Each of a motor's twelve stator teeth needs an insulating piece on its rear end, which guides the wire and holds the coil's two terminals. Heights count from the steel's end face, radii from the motor's axis.
- Tooth 4.4 mm wide from radius 16.2 to 23.7, then the yoke. A 1.4 hole in the steel lies at radius 24.8.
- The stator's bore, in which the rotor turns, has radius 15.25, the frame's 27.
- Insulating film on the tooth's flanks stands 2 above the steel and needs backing.
- The coil: 120 turns of 0.355 wire, wound tight over this piece. It stands 5.2 high.
- Terminals: two pins 1 x 6, 24.7 out along the tooth's centre line and 3.4 to either side of it, tips at 7.5. The wire's ends are wrapped and soldered on them.
- A circuit board rests at 5.7 and is soldered to the pins.
- 130 °C in service; 360,000 a year.

I mould it in PBT-GF30 round the two pins, which saves pressing in 720,000 pins a year. The glass-filled plastic keeps its shape at 130 °C.

A bed as wide as the tooth, 4.4, and 2.5 high carries the wire and backs the film. Its top edges have a 0.9 radius, so the wire bends without a sharp corner.

At the inner end a 0.9 cheek, 7 wide and 5.4 high, keeps the turns away from the rotor; its face at 15.3 stays outside the bore. At the outer end a block 10.4 wide does the same and reaches radius 26.2, 0.8 short of the frame. Its height of 4.2 grips the pins over 2.7 mm, from 1.5 upward.

The cheek is higher than the block because the coil stands 5.2 high: over a cheek of 4.2 its top 1.0, more than two layers of wire, could slip towards the rotor. At 5.4 the cheek stands 0.2 above the coil and leaves 0.3 under the board; the block can stay at 4.2, since pins and post stop the wire there.

A 1.3 peg in the steel's hole places the piece before winding; then the coil holds it down. A 1.6 post rises to 5.7 and carries the board.

The part in CadQuery (millimetres):

```python
"""Rear insulator. Moulded round two terminal pins, with a post that the stator board rests on."""

import cadquery as cq

TOOTH_W = 4.4
TIP_BACK = 16.2
SLOT_FLOOR = 23.7
PEG_R = 24.8
PEG_D = 1.3
PEG_L = 1.5
CUFF = 2  # the film on the tooth's flanks overlaps this piece by this much: the shortest way from wire to core
BED_T, BED_R = CUFF + 0.5, 0.9
CHEEK_T, CHEEK_W, CHEEK_H, CHEEK_DRAFT = 0.9, 7, 4.2, 0.5
REAR_CHEEK_H = 5.4  # above the coil, which stands 5.2 high at this end, and below the board
BLOCK_R, BLOCK_W, REST_D, REST_H = 26.2, 10.4, 1.6, 5.7
PIN_D, PIN_L, PIN_X, PIN_Y, PIN_FLOOR = 1, 6, 24.7, 3.4, 1.5


def make_front_insulator(cheek_h=CHEEK_H):
    """The piece without pins and post, as the tooth's front end has it; the rear end takes a higher cheek. Its bed, cheek and block are flush with tooth, tip and yoke, so that the insulating film lies on them."""
    bed = (
        cq.Workplane("YZ", origin=(TIP_BACK - CHEEK_T / 2, 0, 0))
        .rect(TOOTH_W, BED_T, centered=(True, False))
        .extrude(SLOT_FLOOR - TIP_BACK + CHEEK_T)
        .edges("|X and >Z")
        .fillet(BED_R)
    )
    block = (
        cq.Workplane("XY")
        .circle(BLOCK_R)
        .extrude(CHEEK_H, taper=CHEEK_DRAFT)
        .rotate((0, 0, 0), (0, 0, 1), 180)  # keeps the seam off the block
        .intersect(
            cq.Workplane("XY")
            .center(SLOT_FLOOR + BLOCK_R / 2, 0)
            .rect(BLOCK_R, BLOCK_W)
            .extrude(CHEEK_H, taper=CHEEK_DRAFT)
        )
    )
    cheek = (
        cq.Workplane("XY")
        .center(TIP_BACK - CHEEK_T / 2, 0)
        .rect(CHEEK_T, CHEEK_W)
        .extrude(cheek_h, taper=CHEEK_DRAFT)
    )
    peg = cq.Workplane("XY", origin=(PEG_R, 0, -PEG_L)).circle(PEG_D / 2).extrude(PEG_L)
    return bed.union(block).union(cheek).union(peg)


def make_terminal_pin():
    return cq.Workplane("XY").circle(PIN_D / 2).extrude(PIN_L).edges("%CIRCLE").chamfer(0.15)


rest = cq.Workplane("XY", origin=(PIN_X, 0, CHEEK_H)).circle(REST_D / 2).extrude(REST_H - CHEEK_H)
pin = make_terminal_pin()

result = (
    make_front_insulator(REAR_CHEEK_H)
    .union(rest)
    .cut(pin.translate((PIN_X, PIN_Y, PIN_FLOOR)))
    .cut(pin.translate((PIN_X, -PIN_Y, PIN_FLOOR)))
)
```
